The pinion of a lifting drive overhangs its reducer. Design the piece that holds an outboard bearing for it; one per robot, 1,500 a year.

Datum: the pinion's axis, and the outer face of the 20 mm steel plate that carries the reducer. The bearing is 40 × 62 × 12 and sits from 31 to 43 mm out from that face. The mating gear's axis is at x 87.5, y -30. Its teeth reach a 70 mm radius from 3 to 28 mm out; beyond them its hub has a 29 mm radius. The plate can take M8 threads on a 100 mm circle about the pinion, and plain spacers can stand on it.

A full lift puts about 4 kN on the bearing, square to the axis. The reducer's own bearings already fix where the pinion runs, so this one must not force it aside.

Since the reducer already fixes the pinion's axis, this support must follow it. Its three screw holes are 9 mm for M8, so it centres itself on the bearing before the screws are tightened. Friction then holds it: three M8 at about 17 kN each, × 0.15, give 7.6 kN against 4.

Three arms reach the 100 mm circle at 90°, 180° and 270°. A fourth at 0° would put its spacer 48 mm from the gear's axis, inside the 70 mm tooth radius. The arm at 270° leaves its 20 mm spacer about 10 mm clear of the teeth.

The plate is 12 mm S355, as thick as the bearing is wide, with an 11 mm wall round it. The arms are 24 wide, with 8 mm radii where they meet the ring. Its outline is laser cut, the three screw holes are drilled, and the bore is finished on the mill. That is 0.05 over the bearing, for a slip fit with retaining compound.

CAD program (FreeCAD, mm):

```python
"""Pinion support. The pinion's axis is z; z = 0 is the support's outer face, 43 mm out from the plate, and z points back to the plate."""

import math
import FreeCAD as App
import Part
from FreeCAD import Vector

THICK = 20  # the plate that carries the reducer
LIFT_PINION_W = 30
LIFT_PINION_HUB = (42, 16)
SUPPORT_OD = 62
SUPPORT_T = 12
SUPPORT_PLAY = 0.05
LIFT_BOLTS = 100
SHOULDER = 5
LIFT_PINION_END = SHOULDER + LIFT_PINION_HUB[1] + LIFT_PINION_W
SUPPORT_SPACER = (8.5, 20, LIFT_PINION_END - THICK)
CLEAR = {3: 3.4, 4: 4.5, 5: 5.5, 6: 6.6, 8: 9, 10: 11}
Z = Vector(0, 0, 1)
LEAD_IN = 0.5


def polar(r, angle):
    return Vector(r * math.cos(math.radians(angle)), r * math.sin(math.radians(angle)), 0)


def circle_of(d, count, start=0):
    return [polar(d / 2, start + 360 * k / count) for k in range(count)]


SUPPORT_SCREWS = circle_of(LIFT_BOLTS, 4)[1:]


def pinion_support_profile():
    """It centres itself on its bearing before its screws are tightened."""
    rim = SUPPORT_OD / 2 + 11
    half = (SUPPORT_SPACER[1] + 4) / 2
    end = LIFT_BOLTS / 2
    fillet = 8

    # the fillet's centre beside an arm that points along x
    cy = half + fillet
    cx = math.sqrt((rim + fillet) ** 2 - cy ** 2)
    lean = math.degrees(math.atan2(cy, cx))
    mid = Vector(cx, -cy, 0) + polar(fillet, 135 - lean / 2)

    edges = []
    arms = (90, 180, 270)
    for angle, following in zip(arms, (180, 270, 450)):
        turn = App.Rotation(Z, angle)

        def at(x, y):
            return turn.multVec(Vector(x, y, 0))

        rim_start = polar(rim, angle - lean)
        rim_end = polar(rim, angle + lean)
        edges += [
            Part.Arc(rim_start, at(mid.x, mid.y), at(cx, -half)).toShape(),
            Part.LineSegment(at(cx, -half), at(end, -half)).toShape(),
            Part.Arc(at(end, -half), at(end + half, 0), at(end, half)).toShape(),
            Part.LineSegment(at(end, half), at(cx, half)).toShape(),
            Part.Arc(at(cx, half), at(mid.x, -mid.y), rim_end).toShape(),
            Part.Arc(rim_end, polar(rim, (angle + following) / 2), polar(rim, following - lean)).toShape(),
        ]
    return Part.Face(Part.Wire(edges))


profile = pinion_support_profile()
t = SUPPORT_T
part = profile.extrude(Z * t)

# the bearing's bore: H7, reamed or bored, with lead-ins
r = (SUPPORT_OD + SUPPORT_PLAY) / 2
mouth = r + LEAD_IN
part = part.cut(Part.makeCylinder(r, t + 1, Vector(0, 0, -0.5)))
part = part.cut(Part.makeCone(mouth + 0.2, r - 0.2, LEAD_IN + 0.4, Vector(0, 0, -0.2)))
part = part.cut(Part.makeCone(r - 0.2, mouth + 0.2, LEAD_IN + 0.4, Vector(0, 0, t - LEAD_IN - 0.2)))

for p in SUPPORT_SCREWS:
    part = part.cut(Part.makeCylinder(CLEAR[8] / 2, t + 1, p - Z * 0.5))

result = part
Part.show(result)
```
